This is the upper housing of a replaceable ultrafilter, the last thing that water passes in a benchtop purifier. Users must see trapped air and be able to let it out. All depths are below the socket's underside, where the housing stops.

Above that face the socket has a G1/4 thread and, 15.6 mm up, a flat seat in an 11.8 mm bore. A silicone ring, 10.2 x 6.4 x 2 mm, seals there at 20% squeeze and is fitted with the filter. Right under the socket lies the pod's steel leg, 1.5 mm thick with a 19 mm hole. The pod's floor, with a 20 mm hole, ends 10 mm down.

The fibre bundle is 20 mm across and ends 29 mm down. The cap's top is 62 mm down: 28 mm outside, with a step 25.8 mm wide and 1.2 mm deep over a 23.6 mm bore. The cap is PC, and the joint is permanent.

An M3 vent screw with a 6 mm washer goes in at the back, above the fibres.

Pressure is 3 bar, proof 9 bar; hands tighten with about 0.3 N m. Outside it meets 70% ethanol. First fit takes 500 a year.

Clear PC shows the air and is stiff enough for a thread. The shell is moulded in a tool whose halves form the G1/4 thread; the vent is drilled and tapped afterwards.

The neck ends 14 mm above the stop, which leaves the ring 1.6 of its 2 mm. A pip 6.4 mm across and 1.2 mm high centres the ring on the nose without touching the seat. The 16 mm collar passes the leg's hole with at least 1.5 mm all round and the floor's with 2 mm, and takes the tightening force, so the squeeze doesn't depend on the hand.

The body is 28 mm across with a 2.2 mm wall. At proof the hoop stress is 0.9 x 11.8 / 2.2 = 4.8 MPa. Inside, the bore narrows with the neck to keep the wall even.

The vent sits 25 mm down, above the fibres. The wall alone would give it 1.9 mm of thread; a rib behind makes that 6 mm.

Below, a 1.2 mm tongue enters the cap. Its 0.35 mm ridge melts in the ultrasonic weld. Ethanol resistance is still to be tested.

CAD program (CadQuery, mm):

```python
"""Filter shell, upright on its own axis, with the back toward +Y.

Z counts up from the bench; the socket's underside, from which the brief counts down, lies at LEG_Z, about 480.
"""

from math import radians, tan
import cadquery as cq

POD_Y = 83
POD_Z = 468.5
POD_WALL = 2.5
MOULD_DRAFT = 1
FILTER_D = 28
FILTER_WALL = 2.2
COLLAR_D = 16
SHOULDER_Z = 460
CAP_Z = 418
RING_D = (6.4, 10.2)
FILTER_THREAD = 9
FILTER_NECK = 14
SHOULDER, TONGUE, DIRECTOR = 2, 1.2, 0.35
VENT_R = 13.3
VENT_Z = 455
VENT_TURN = 75
VENT_THREAD = (3, 0.5)
VENT_DEPTH = 6
G14 = (13.16, 1.337)
G14_DRILL = 11.8
POD_STANDOFF = (7.1, 8)
POD_SCREWS = [(x, 30) for x in (-50, 50)]
LEG_Z = POD_Z + POD_WALL + (POD_Y - POD_SCREWS[0][1]) * tan(radians(MOULD_DRAFT)) + POD_STANDOFF[1] + 0.03  # the socket's underside, on top of the pod's steel leg


def turned(*profile):
    return cq.Workplane("XZ").polyline(profile).close().revolve(360, (0, 0, 0), (0, 1, 0))


def at_vent(body):
    return body.rotate((0, 0, 0), (0, 0, 1), VENT_TURN)


RING_Z, SHELL_Z = LEG_Z + FILTER_NECK, CAP_Z + DIRECTOR


def filter_shot():
    """The G1/4 neck carries the sealing ring on its nose, and the collar stops on the socket when the ring is squeezed by a fifth.

    A rib inside takes the vent's thread. A tongue enters the cap; its ridge is drawn before the ultrasonic weld melts it and shuts the seam
    """
    r, collar, thread, nose, pip = FILTER_D / 2, COLLAR_D / 2, G14[0] / 2, G14_DRILL / 2 - 0.2, RING_D[0] / 2
    root, tip = r - FILTER_WALL, CAP_Z - TONGUE
    ridge = [(root + step, tip + DIRECTOR * back) for step, back in ((1.05, 1), (0.85, 1), (0.55, 0), (0.45, 0), (0.15, 1), (0, 1))]
    shell = turned((pip - 1, RING_Z + 1.2), (pip, RING_Z + 1.2), (pip, RING_Z), (nose - 0.1, RING_Z), (nose, LEG_Z + FILTER_THREAD), (thread, LEG_Z + FILTER_THREAD - 0.8),
                   (thread, LEG_Z), (collar - 0.2, LEG_Z), (collar, SHOULDER_Z), (r - 1.4, SHOULDER_Z), (r - 0.4, SHOULDER_Z - 1), (r, SHELL_Z), (r - 1.1, SHELL_Z),
                   *ridge, (root - 0.4, SHOULDER_Z - SHOULDER - 0.6),
                   (root - 1, SHOULDER_Z - SHOULDER), (5.8, SHOULDER_Z - SHOULDER), (5.6, LEG_Z - 4), (3.2, LEG_Z - 2), (3, RING_Z - 2.5), (pip - 0.95, RING_Z - 1.5))
    inner, outer = VENT_R - VENT_DEPTH, r - 1.5
    height = SHOULDER_Z - VENT_Z + 2
    spread = 2 * height * tan(radians(MOULD_DRAFT))
    rib = (
        cq.Workplane("XY", origin=((inner + outer) / 2, 0, VENT_Z - 3))
        .rect(outer - inner, 5)
        .workplane(offset=height)
        .rect(outer - inner + spread, 5 + spread)
        .loft(ruled=True)
    )
    # a flat for the vent's washer
    flat = cq.Workplane("XY", origin=(VENT_R, 0, VENT_Z - 3.5)).box(1, 8, 10, centered=(False, True, False))
    return shell.union(at_vent(rib)).cut(at_vent(flat))


def make_filter_shell():
    vent = cq.Workplane("YZ", origin=(VENT_R, 0, VENT_Z)).circle(VENT_THREAD[0] / 2).extrude(-(VENT_DEPTH + 1))
    return filter_shot().cut(at_vent(vent))


result = make_filter_shell()
```
